Holds the shoulder servo across the inside of a robot's upper arm. All positions are from the servo's axis; minus is towards the shoulder.

- Servo: 22 mm pilot, four M4 threads on a 40 mm circle, 1.1 kg, on one face of the plate.
- Its belt pulley runs on the other face, 1.5 mm away.
- The arm's top and bottom strips lie 94 mm apart. Each has slots for M4 screws at -26.5 and +30.5 mm, which let the plate slide 2 mm either way to tension the belt.
- Loads: 1.2 N m peak motor torque; about 210 N of belt pull, 8 mm off the plate's face.
- A 7 mm cable is clamped to the servo's side of the plate by one M4 screw, at -30 mm along and 27 mm below the axis.
- 20 a year. Dry.

Belt tension is set by moving the whole plate, so it must slide between the strips and then clamp hard. It is 94 mm high to fill the gap, and each edge has two M4 threads, 10 mm deep, at the strips' slots. Those threads set the thickness: 8 mm leaves 2 mm of metal on either side of an M4.

The plate is 73 mm long, which puts 8 mm beyond each edge screw. It is laser-cut from 6061-T6, then drilled, countersunk and tapped.

The servo's pilot has a 22.2 mm hole. Its four screws are countersunk from the pulley's side, so their heads lie flush where the pulley runs 1.5 mm away. One more M4 thread holds the cable clip. The belt runs 8 mm off the face and the edge screws lie 4 mm inside it, so its 210 N at 12 mm is only 2.5 N m. Across the 57 mm between the screws that is 44 N a pair, which they take easily.

The model, in FreeCAD:

```python
"""Motor plate. x runs along the arm from the shoulder's axis, so the servo's axis is at x = 119.45, y = 0; y is up, and z = 0 is the pulley's side."""

import math
import FreeCAD as App
import Part
from FreeCAD import Vector

PITCH = {2.5: 0.45, 3: 0.5, 4: 0.7, 5: 0.8, 6: 1, 8: 1.25, 12: 1.75, 16: 1.5, 20: 1.5}  # ISO metric coarse, and fine for sockets and glands
CLEAR = {2.5: 2.9, 3: 3.4, 4: 4.5, 5: 5.5, 6: 6.6, 8: 9}  # ISO 273 medium
CLIPS = {"Cable clip": (6.6, 10, 1.2, 4, 11.5), "Conduit guide": (16, 12, 1.4, 5, 16)}  # P-clips: bore, width, band, screw, and its distance from the bore; the first squeezes a 7 mm cable
ARM_HALF = 47
MOTOR_PLATE_T = 8
MOTOR_PLATE_SCREW_X = (93, 150)
SERVO_PCD = 40
BUS_CLIP_AT = (78, -27)
BELTS = {"shoulder": (3, 9, 48, 24, 116), "elbow": (3, 9, 40, 20, 100), "wrist": (5, 25, 34, 20, 57)}  # HTD pitch, width, teeth of both pulleys and belt
Y = Vector(0, 1, 0)
Z = Vector(0, 0, 1)


def polar(r, angle):
    return r * math.cos(math.radians(angle)), r * math.sin(math.radians(angle))


def circle_of(pcd, count, start=0, at=(0, 0)):
    return shifted([polar(pcd / 2, start + 360 * k / count) for k in range(count)], at)


def shifted(spots, by):
    return [(x + by[0], y + by[1]) for x, y in spots]


def drill(shape, d, depth, points, way):
    """Holes from the points on a face, going along way into the part."""
    return shape.cut([Part.makeCylinder(d / 2, depth, p, way) for p in points])


def tap_drill(m):
    return round(m - PITCH[m], 1)


def tap(shape, m, depth, points, way):
    """A blind thread; its core hole runs three pitches on."""
    shape = drill(shape, m, depth, points, way)
    return drill(shape, tap_drill(m), depth + 3 * PITCH[m], points, way)


def countersink(shape, m, depth, points, way):
    """A clearance hole for an ISO 10642 head."""
    shape = drill(shape, CLEAR[m], depth, points, way)
    return shape.cut([Part.makeCone(1.12 * m, 0.5 * m, 0.62 * m, p, way) for p in points])


def centre_distance(pitch, _, big, small, teeth):
    free = pitch * (teeth - (big + small) / 2)
    return (free + math.sqrt(free ** 2 - 8 * (pitch * (big - small) / math.tau) ** 2)) / 4


CENTRES = {joint: centre_distance(*belt) for joint, belt in BELTS.items()}
SHOULDER_MOTOR = (CENTRES["shoulder"], 0)


def clip_screw(name, at, turn=0):
    return shifted([polar(CLIPS[name][4], turn)], at)


SERVO_PILOT = 22
CAP_ANGLE = 200
SHOULDER_SERVO_SCREWS = circle_of(SERVO_PCD, 4, 45 + CAP_ANGLE, SHOULDER_MOTOR)
BUS_CLIP_SCREW = clip_screw("Cable clip", BUS_CLIP_AT)

t = MOTOR_PLATE_T
x0, x1 = MOTOR_PLATE_SCREW_X[0] - 8, MOTOR_PLATE_SCREW_X[1] + 8
p = Part.makeBox(x1 - x0, 2 * ARM_HALF, t, Vector(x0, -ARM_HALF, 0))
p = drill(p, SERVO_PILOT + 0.2, t, [Vector(*SHOULDER_MOTOR, 0)], Z)
p = countersink(p, 4, t, [Vector(x, y, 0) for x, y in SHOULDER_SERVO_SCREWS], Z)
p = drill(p, 4, t, [Vector(x, y, 0) for x, y in BUS_CLIP_SCREW], Z)
for s in (-1, 1):
    p = tap(p, 4, 10, [Vector(x, s * ARM_HALF, t / 2) for x in MOTOR_PLATE_SCREW_X], Y * -s)

result = p
Part.show(result)
```
